- Carries the radio equipment of an unmanned aircraft, under a hatch.
- Axes: x from the centre line, y from the nose tip.
- Bay: between frames at y 559 and y 720, and webs with inner faces at x ±45.5. The webs are 3 thick, with mortises 20.2 long and 2.2 high at y 584 and y 695.
- Battery: 72 × 35 at (0, 581), 60 g, held by a strap 16 wide and taken out for charging.
- Held by foam tape: regulator 33 × 43 at (−27, 626); sequencer 24 × 40 at (8, 626); fuse 16 × 36 at (35, 624); flight controller 36 × 46 at (−22, 680); receiver 26 × 40 at (20, 682). Together 101 g.
- A hard landing gives about 8 g.
- Two a year.

At 8 g the 161 g of equipment presses with only 13 N, so a 2 mm plywood sheet is enough. Laser cutting makes the outline and all openings at once.

The tray is 90.8 mm wide and leaves 0.1 mm at each web and frame. Four tabs, 20 mm long, fill the webs' thickness and fix its height before glue is applied.

Under the battery and four of the taped units the wood is cut away, leaving a 6 mm border for each to rest on. That saves weight where nothing is carried. The narrow fuse keeps a full floor; a border would leave it a window only 4 mm wide. Two slots, 3 by 19 mm, stand right beside the battery so that its strap pulls straight down. About 6 mm of wood remains on either side of each slot.

CAD program (FreeCAD, mm):

```python
"""Radio tray."""

import FreeCAD as App
import Part
from FreeCAD import Vector

PLY = 3
THIN_PLY = 2
GLUE = 0.1
SPAR_Y = 1492
FRAME_YS = [191, 246, 556, 720, 843, 1145, 1310, SPAR_Y - PLY]
HATCH_FRAME_Y = 349
WEB_X = 47
WINDOW_R = 4
TRAY_Z, BATTERY_TRAY_Z, TRAY_TAB = 205, 259, 20
TRAYS = [(HATCH_FRAME_Y + PLY, 470, BATTERY_TRAY_Z), (FRAME_YS[2] + PLY, FRAME_YS[3], TRAY_Z), (FRAME_YS[3] + PLY, FRAME_YS[4], TRAY_Z)]  # from, to, underside
BAY_HALF = WEB_X - PLY / 2 - GLUE
RADIO_BATTERY = (72, 35, 12), (0, 581)
REGULATOR = (33, 43, 14), (-27, 626)
SEQUENCER = (24, 40, 10), (8, 626)
FLIGHT_CONTROLLER = (36, 46, 14), (-22, 680)
RECEIVER = (26, 40, 13), (20, 682)
STRAP_W = 16


def about(middle, width):
    return middle - width / 2, middle + width / 2


def field(us, vs, radius=0):
    block = Part.makeBox(us[1] - us[0], vs[1] - vs[0], THIN_PLY, Vector(us[0], vs[0], 0))
    if radius:
        corners = [e for e in block.Edges if e.BoundBox.ZLength > THIN_PLY / 2]
        block = block.makeFillet(radius, corners)
    return block


def tray_tabs(k):
    return TRAYS[k][0] + 25, TRAYS[k][1] - 25


def tray(k, windows, slots=()):
    plate = field(about(0, 2 * BAY_HALF), (TRAYS[k][0] + GLUE, TRAYS[k][1] - GLUE))
    tabs = [field(about(0, 2 * WEB_X + PLY), about(y, TRAY_TAB)) for y in tray_tabs(k)]
    plate = plate.multiFuse(tabs).removeSplitter()
    for xs, ys in windows:
        plate = plate.cut(field(xs, ys, WINDOW_R))
    for width, y in slots:  # for a strap
        for x in about(0, width + PLY):
            plate = plate.cut(field(about(x, PLY), about(y, STRAP_W + 3), 1))
    return plate


under = [(about(x, size[0] - 12), about(y, size[1] - 12)) for size, (x, y) in (RADIO_BATTERY, REGULATOR, SEQUENCER, FLIGHT_CONTROLLER, RECEIVER)]

result = tray(1, under, [(RADIO_BATTERY[0][0], RADIO_BATTERY[1][1])])
Part.show(result)
```
